The front door of our slide stainer reaches 77.5 mm past the bath chamber's right wall, in front of the mains bay. Behind it a steel flange already closes the bay. We need a part that closes the top and right side of this recess, so that vapour and splashes cannot get round the flange into the console.

Take x from the wall's chamber face, z from the plinth top.

- The flange's front face is 20.5 mm behind the console's rear face and runs to x 100, z 168.3.
- The console's opening ends at x 78.5 and z 169. Its folded foot is 1.5 mm thick with a 1.5 mm inside radius.
- A 1.5 mm plate lies on the console's rear face from z 140 to 179, starting at x 78.5.
- The wall's lower front edge is at z 170.
- The swinging door reaches x 77.5 and z 165.2.

It meets water, ethanol and xylene, and carries no load. Quantity: 200 a year.

Two sides of the recess are open, so one strip with a single fold closes both. It is 1.52 mm 304 stainless, laser-cut and bent, because solvent and water can reach it. It is welded to the right wall and its seams are sealed.

The strip is 20.5 mm wide and fills the depth between flange and console. Its upright stands at x 80.5 to 82, hidden behind the edge of the console's opening and 3 mm clear of the door's end. The roof's top face is at z 170, where it meets the wall's edge. Its underside is 3.3 mm above the highest point of the door's swing.

The upright starts at z 2, just above the console's foot. Two notches, 1.7 mm deep, are cut in the front edge. The lower one clears the inside radius of the foot's fold, and the upper one clears the 1.5 mm plate. Without them the strip would stand off the console and leave a gap along its whole front.

The part in CadQuery (millimetres):

```python
"""Door pocket, drawn in its place in the cabinet: the brief's x counts from RIGHT and its z from BASE; the console's rear face is at y = T."""

import cadquery as cq

T = 1.52
BASE = 60
RIGHT = 898
SILL = 229
DOOR_TOP = 210
DOOR_END = 976


def block(xs, ys, zs):
    return cq.Workplane("XY").box(xs[1] - xs[0], ys[1] - ys[0], zs[1] - zs[0], centered=False).translate((xs[0], ys[0], zs[0]))


x, top = DOOR_END + 4, SILL + 1
result = (
    cq.Workplane("XZ", origin=(0, 22, 0))
    .polyline([(x, BASE + 2), (x, top), (RIGHT, top), (RIGHT, top - T), (x - T, top - T), (x - T, BASE + 2)])
    .close()
    .extrude(22 - T)
    .edges(">X and >Z")
    .fillet(2 * T)
    .edges("|Y")
    .edges(cq.selectors.NearestToPointSelector((x - T, (22 + T) / 2, top - T)))
    .fillet(T)
)
for zs in ((BASE, BASE + 4), (DOOR_TOP - 11, top)):
    result = result.cut(block((DOOR_END, x), (T, 2 * T + 0.2), zs))  # for the fold of the console's foot, and the plate on the console's rear face
```
